- Works a mains terminal for 1.5 to 10 mm² wire. It stands on a fixed copper tongue and, when turned clockwise, draws a steel cage up along its thread.
- Heights are from the tongue's upper face.
- Cage thread: M4 × 0.7 through two 2 mm sheets, 4.5 overall. Its lower face moves from 0.5 (open) to 6.7 (shut).
- Above the screw is a plastic well with a 6.4 bore, its lower end at 18. The screw must stay captive below it.
- If someone keeps undoing it, the screw must not force the plastic cover off, nor drop out of the cage.
- Tool: slotted blade 1 × 5.5. Torque 1.2 N m, which gives about 2.1 kN along the screw.
- Indoor air.
- 800,000 a year.

At 1.2 N m the thread core between head and cage sees about 200 MPa of shear, equal to some 340 MPa of tension, and the 3 mm point about 300 MPa of compression. That asks for class 8.8: 23MnB4 wire, cold headed, thread rolled, hardened and zinc plated.

The shank is 12.5 long, so the head's underside stays 1.3 above the cage when it is shut. The head is 8 across and cannot pass the 6.4 bore. It is 3 high, with a 1.1 × 1.4 slot for the blade.

The last 2.5 mm is a plain 3 mm point. Undone too far, the screw rises 2.5 until its head meets the well. The thread's end is then at 5.0, level with the top of the open cage, so it runs free and cannot push further. The point is still inside the cage's hole, which keeps the screw in line for tightening again.

The part in CadQuery (millimetres):

```python
"""Terminal screw. z = 0 is the underside of its head, 12.5 above the tongue."""

import cadquery as cq

SCREW_D = 4
SCREW_L = 12.5
SCREW_HEAD_D = 8
SCREW_HEAD_H = 3
CROWN_R, SLOT_W, SLOT_H = 1.2, 1.1, 1.4  # for blade ISO 2380 1 x 5.5
POINT_D, POINT_L = 3, 2.5

screw = (
    cq.Workplane("XY")
    .circle(SCREW_HEAD_D / 2)
    .extrude(SCREW_HEAD_H)
    .faces(">Z")
    .edges()
    .fillet(CROWN_R)
    .faces("<Z")
    .workplane()
    .circle(SCREW_D / 2)
    .extrude(SCREW_L - POINT_L)
    .faces("<Z")
    .edges()
    .chamfer((SCREW_D - POINT_D) / 2)
    .faces("<Z")
    .workplane()
    .circle(POINT_D / 2)
    .extrude(POINT_L)
    .faces(">Z")
    .workplane()
    .rect(2 * SCREW_HEAD_D, SLOT_W)
    .cutBlind(-SLOT_H)
)

result = screw
```
